- Keeps a lifting carriage centred sideways between two upright steel tracks.
- It sits in a 25.5 mm bore through a 15 mm plate. The track's face is 8.5 mm from the plate, and 0.5 mm of play is wanted.
- An M10 screw behind it sets that play.
- The track is of oiled steel, 29.6 wide. Along its middle are countersinks 19.9 across, with the screw heads below the face.
- Sideways load: up to 1,720 N, which one piece may have to take alone.
- It slides 1,000 mm up and down at 0.25 m/s.
- Damp hall; 24 a year, plus spares.

Sliding on an oiled steel face at 0.25 m/s suits acetal, which takes up little water and so keeps its fit in the bore. At 24 a year I turn it to 25 mm from 30 mm rod and part it off. Merely sawing it from 25 mm rod won't do: extruded rod is sold oversize, by up to about 0.8 mm, and might not enter the bore.

The diameter follows from the bore, with 0.5 mm to slide in. It is also wider than the track's countersinks, so the pad bridges them and cannot drop in. On the full face 1,720 N makes 3.5 MPa. Over a countersink a ring of about 180 mm2 remains, and the pressure rises briefly to 9.6 MPa.

The length is 20 mm: 8 stand out toward the track and 12 stay guided in the plate. That leaves 3 mm of the bore behind it for the set screw, which pushes the pad forward as it wears.

The part in FreeCAD (millimetres):

```python
"""Wear pad."""

import FreeCAD as App
import Part
from FreeCAD import Vector

PAD_D = 25
PAD_L = 20

result = Part.makeCylinder(PAD_D / 2, PAD_L)
Part.show(result)
```
